In a robotic mower the blade motor sits in an aluminium cup, 75 mm across, that slides up and down by 45 mm to set the cutting height. This part guides the cup and carries the screw that moves it.

Take the cup's axis and the tub's collar as datum. The collar has a bore of 79.7 mm, 5.1 mm deep, whose lowest 3.6 mm hold an O-ring that must be closed in from above. Right below the O-ring the tub's own bore, 75.3 mm there, guides the cup at its lower end. Three bosses for 4.2 mm screws stand at radius 52 mm, at 40°, 160° and 280° from the lead screw, which stands at radius 53 mm. The screw's shoulder runs 30 mm above the collar; below it is a 7 mm journal, 8.3 mm long, with an M4 end screw and a 9 mm washer. The cup's arm comes down to 38 mm. The moving unit weighs 19 N, and hand torque pushes the screw sideways with 28 N. Damp, no grease; 3,000 a year.

Acetal slides on aluminium without grease and hardly changes size when damp, which a fit with 0.3 mm of play needs. It is moulded in one piece.

A sleeve 37 mm high stops 1 mm below the arm at its lowest. Its bore is 75.3 mm at the top and opens slightly downward for release, so the upper rim does the guiding, together with the tub's bore 42 mm below it; the two keep the cup upright. Below, a 1.5 mm spigot enters the collar, centres the guide and closes the O-ring's groove.

The lead screw stands in a 17 mm tower joined to the sleeve by a 3 mm web, which steadies it against the side push. The screw's shoulder rests on the tower's top. The journal runs in 8 mm of bore, and below that the bore widens to 10.6 mm for washer and end screw. So the tower holds the screw both up and down. Three ears with paired gussets carry the load into the screws.

The part in CadQuery (millimetres):

```python
"""Cup guide. z = 0 is its underside. Its spigot centres it in the O-ring's gland, its upper rim guides the cup, and its tower carries the lead screw both ways."""

import math
import cadquery as cq

WALL = 3
DRAFT = 1
BORE_DRAFT = 0.6
CLEAR = {3: 3.4, 3.5: 4, 4: 4.5, 4.2: 4.8, 4.8: 5.5, 5: 5.5, 6: 6.6, 8: 8.5}
CUT_RANGE = (25, 70)
CUP_D = 75
CUP_Z = (20, 131)
ARM_H = 14
COLLAR_Z, GUIDE_SCREW_R, GUIDE_SCREW_TURN, CUP_PLAY = 104, 52, 15, 0.3
GLAND_D = 79.7
GUIDE_SPIGOT = 1.5
GUIDE_T, GUIDE_EAR, GUIDE_GUSSET = 4, 16, (3, 24)
ARM_LOW = CUT_RANGE[0] + CUP_Z[1] - ARM_H
GUIDE_H = ARM_LOW - 1 - COLLAR_Z
LEAD_R = 53
LEAD_TURN = -25
LEAD_Z = 134
LEAD_SEAT = 8
LEAD_FOOT = (7, LEAD_SEAT + 0.3)
UP, DOWN = cq.Vector(0, 0, 1), cq.Vector(0, 0, -1)


def tan(degrees):
    return math.tan(math.radians(degrees))


def peg(d, high, at=(0, 0, 0), way=UP, draft=DRAFT):
    """A boss or a cored hole: d across at its root, narrowing along its way."""
    return cq.Workplane(obj=cq.Solid.makeCone(d / 2, d / 2 - high * tan(draft), high, cq.Vector(at), way))


first, seat, (thick, high) = GUIDE_SCREW_TURN - LEAD_TURN, LEAD_Z - COLLAR_Z, GUIDE_GUSSET
turns = [first + 120 * k for k in range(3)]

gussets = (
    cq.Workplane("XY", origin=(CUP_D / 2, GUIDE_EAR / 2 - thick / 2 - 0.3, GUIDE_T))
    .rect(GUIDE_SCREW_R + 4 - CUP_D / 2, thick, centered=(False, True))
    .workplane(offset=high)
    .rect(4, thick - 2 * high * tan(DRAFT), centered=(False, True))
    .loft()
    .mirror("XZ", (0, 0, 0), union=True)
)

ear = (
    cq.Workplane("XY")
    .center(GUIDE_SCREW_R - 6, 0)
    .rect(24, GUIDE_EAR)
    .extrude(GUIDE_T)
    .edges("|Z")
    .fillet(2)
)
flange = (
    cq.Workplane("XY")
    .circle(CUP_D / 2 + 6)
    .extrude(GUIDE_T)
    .union(cq.Workplane("XY").center(LEAD_R - 6, 0).slot2D(12 + 19, 19).extrude(GUIDE_T))
)
for turn in turns:
    flange = flange.union(ear.rotate((0, 0, 0), (0, 0, 1), turn))

# the flange's whole outline is drafted as one
outline = flange.faces("<Z").wires().vals()
guide = cq.Workplane("XY").newObject(outline).toPending().extrude(GUIDE_T, taper=BORE_DRAFT)
guide = guide.union(
    cq.Workplane("XY").center(CUP_D / 2 + 5.7, 0).rect(8, WALL).extrude(seat - 1, taper=BORE_DRAFT)
)
guide = (
    guide.union(peg(CUP_D + 8.6, GUIDE_H, draft=BORE_DRAFT))
    .union(peg(17, seat, (LEAD_R, 0, 0)))
    .union(peg(GLAND_D - 0.05, GUIDE_SPIGOT, way=DOWN, draft=5))
)
for turn in turns:
    guide = guide.union(gussets.rotate((0, 0, 0), (0, 0, 1), turn))

guide = (
    guide.cut(peg(CUP_D + CUP_PLAY, GUIDE_H + GUIDE_SPIGOT, (0, 0, GUIDE_H), DOWN, -BORE_DRAFT))
    .cut(peg(10.6, seat - LEAD_SEAT, (LEAD_R, 0, 0)))
    .cut(cq.Workplane("XY").center(LEAD_R, 0).circle((LEAD_FOOT[0] + 0.3) / 2).extrude(seat))
)
for turn in turns:
    guide = guide.cut(peg(CLEAR[4.2], GUIDE_T, (GUIDE_SCREW_R, 0, 0)).rotate((0, 0, 0), (0, 0, 1), turn))

result = guide
```
